This closes the right rear side of a laboratory instrument and supports one edge of its rear panel; 40 a year, in view, wiped clean and sometimes splashed. Take x from the machine's middle, y from the rear face of a corner post and z from the underside of the base plate: the plate's edge is at x 122, notched in to x 103 from y -5 to 15 and from y 176 to 196 to let the cover's edges pass, with an M4 thread below at x 118, y 170, and the post has M3 threads at x 110, z 195.5 and 365.5, whose height may vary by 1.5 mm with the plates' thickness. Three M4 spacers for the rear panel start from y 182 at x 113, z 35.5, 225.5 and 415.5; the neighbouring covers' outsides are at x 125, and the lid's underside is at z 464. The post's screws must be reached from the rear, and a sponge strip needs a flat front face to stick to.

A folded box edge gives this tall cover its stiffness and all its fixing faces at once. It is laser-cut from 1.5 mm DC01, 182 mm deep and 463 mm high, and powder painted.

The front and rear edges turn in by 19.5 mm. The front return lies on the post and offers the strip its flat face; its two screw slots give an M3 screw 1.7 mm up and down, so the plates' thickness can't lift the cover off its base. The rear return has three 5.4 mm holes for self-clinching M4 nuts, since 1.5 mm sheet is too thin to tap for the spacers. Two 5 mm holes in the same return let a driver through to the front screws.

A 13.5 mm flange at the bottom hooks under the base plate and takes one screw from below, out of sight. Its hole lies close to the bend, so it is drilled after folding.

The model, in build123d:

```python
"""Right cover.

The post's rear face is at y = 195, and z = 0 is the cover's lower edge, 1.5 under the base plate's underside.
The constants for heights (COVER_Z, COVER_TOP and those in _ZS) count from 33 below that edge.
"""

from build123d import *

CLEARANCE = {3: 3.4, 4: 4.5, 5: 5.5, 6: 6.6, 10: 11}
CLINCH = {3: (4.2, 6.3, 1.5), 4: (5.4, 7.9, 2)}  # hole, body and height of self-clinching nuts
SHEET, BEND_R = 1.5, 1.5
BODY_X = 125
SEAM_Y = 195
REAR_SEAM_Y = 377
COVER_Z = 33
COVER_TOP = 496
UNDER_X = 111.5
RETURN_X = 105.5
COVER_SCREW_X = 118
SIDE_SCREW_Y = 365
REAR_SCREW_X = 113
REAR_SCREW_ZS = (70, 260, 450)
PLATE_SLOT = 3  # the frame's plates keep their rolled thickness, so the post's threads vary in height and its screws get upright slots
POST_REAR_X = 110
POST_REAR_ZS = (230, 400)
DRIVER_HOLE = 5
UP = (0, 0, 1)
DOWN = (0, 0, -1)
RIGHT = (1, 0, 0)
BACK = (0, 1, 0)
HANGING = (Align.CENTER, Align.CENTER, Align.MAX)


def on(normal, points):
    """Places on a face that looks along normal; holes and screws go in against it."""
    return [Location(Plane(p, x_dir=BACK if normal[0] else RIGHT, z_dir=normal)) for p in points]


def level(z, points, normal=UP, about=(0, 0)):
    """Places at height z."""
    return on(normal, [(about[0] + x, about[1] + y, z) for x, y in points])


def upright(y, points, normal):
    """Places (x, z) on a wall across the cabinet."""
    return on(normal, [(x, y, z) for x, z in points])


def drilled(places, d, depth):
    with Locations(*places):
        Cylinder(d / 2, depth, align=HANGING, mode=Mode.SUBTRACT)


def bent(points, thickness=SHEET, radius=BEND_R, plane=Plane.XY):
    """The section of a bent sheet, from the corners of its middle line and its inside radius."""
    with BuildSketch(plane) as section:
        with BuildLine():
            FilletPolyline(*points, radius=radius + thickness / 2)
        trace(line_width=thickness)
    return section.sketch


def under_flange(s, y0, y1):
    """The flange on side s that is screwed under the base plate."""
    wall = s * (BODY_X - SHEET / 2)
    extrude(bent([(wall, 10), (wall, SHEET / 2), (s * UNDER_X, SHEET / 2)], plane=Plane.XZ.offset(-y0)), y1 - y0, dir=BACK)


s = 1

wall, front, rear, turn = s * (BODY_X - SHEET / 2), SEAM_Y + SHEET / 2, REAR_SEAM_Y - SHEET / 2, SHEET + BEND_R + 0.3
with BuildPart() as cover:
    section = bent([(s * RETURN_X, front), (wall, front), (wall, rear), (s * RETURN_X, rear)], plane=Plane.XY.offset(turn))
    extrude(section, COVER_TOP - COVER_Z - turn, dir=UP)
    under_flange(s, SEAM_Y + turn, REAR_SEAM_Y - turn)
    drilled(level(0, [(s * COVER_SCREW_X, SIDE_SCREW_Y)], DOWN), CLEARANCE[4], SHEET)
    with BuildSketch(Plane.XZ.offset(-SEAM_Y)):
        with Locations([(s * POST_REAR_X, z - COVER_Z) for z in POST_REAR_ZS]):
            SlotCenterToCenter(PLATE_SLOT, CLEARANCE[3], rotation=90)
    extrude(amount=-SHEET, mode=Mode.SUBTRACT)
    drilled(upright(REAR_SEAM_Y, [(s * REAR_SCREW_X, z - COVER_Z) for z in REAR_SCREW_ZS], BACK), CLINCH[4][0], SHEET)
    drilled(upright(REAR_SEAM_Y, [(s * POST_REAR_X, z - COVER_Z) for z in POST_REAR_ZS], BACK), DRIVER_HOLE, SHEET)  # a driver reaches the front flange's screws

result = cover.part
```
